Fingers close round this piece to work a kitchen tap's lever. It stands on a steel rod, whose end is the datum: a flat ring 14.5 mm across, with an M6 thread that rises 9 mm from its middle. At the other end a domed cap, 14.5 mm across, screws in with an M10x1 thread 12 mm long. The hardest use is a sideways pull of 60 N at the upper end, with the lever against its stop. Hands are wet and soapy, and the surface gets household cleaners. The style is traditional polished chrome, and the tap as a whole is short of mass to spare. We need 20,000 a year.

Wet fingers slip upward, so the grip widens toward its top, from 14 mm at the rod to 18. A length of 65 mm gives room for the fingers. It is turned from CW617N bar and chromed.

To save mass I drill it 9 mm wide and 50 mm deep from the top. That removes π/4 × 9² × 50 = 3,180 mm³, about 27 g of brass. The hole is also the tapping size for the cap's M10x1 thread, so one drill does both. At the bottom of the hollow the wall is still 3 mm.

The solid end below keeps more than 13 mm of M6 thread for the rod's 9. The grip's lower face seats on the rod's ring, which takes the sideways pull; the thread only has to hold the faces together. The top edge is rounded by 1.5 mm for the hand.

CAD program (FreeCAD, mm):

```python
"""Grip."""

from math import radians, tan

import FreeCAD as App
import Part
from FreeCAD import Vector

EDGE = 0.4                       # broken edges
PITCH = {4: 0.7, 5: 0.8, 6: 1, 8: 1.25, 10: 1, 24: 1, 32: 1}    # by thread diameter; M10, M24 and M32 are fine
RUNOUT = 1.6                     # pitches: tapped past the tip of the cap's thread
GRIP_D = 14
GRIP_TOP_D = 18
GRIP_L = 65
GRIP_THREAD = 6
CAP_THREAD = 10
CAP_THREAD_L = 12
GRIP_HOLLOW = 50


def drilled(d, depth, top):
    """A blind hole down from the height top, with the drill's point."""
    point = d / 2 / tan(radians(70))
    hole = Part.makeCylinder(d / 2, depth, Vector(0, 0, top - depth))
    return hole.fuse(Part.makeCone(0, d / 2, point, Vector(0, 0, top - depth - point)))


grip = Part.makeCone(GRIP_D / 2, GRIP_TOP_D / 2, GRIP_L)
grip = grip.makeFillet(1.5, [e for e in grip.Edges if e.CenterOfMass.z > GRIP_L - 0.01])
grip = grip.makeFillet(EDGE, [e for e in grip.Edges if e.CenterOfMass.z < 0.01])

grip = grip.cut(Part.makeCylinder(GRIP_THREAD / 2, GRIP_L))
grip = grip.cut(drilled(CAP_THREAD - PITCH[CAP_THREAD], GRIP_HOLLOW, GRIP_L))
grip = grip.cut(
    Part.makeCylinder(
        CAP_THREAD / 2,
        CAP_THREAD_L + RUNOUT * PITCH[CAP_THREAD],
        Vector(0, 0, GRIP_L),
        Vector(0, 0, -1),
    )
)

result = grip
Part.show(result)
```
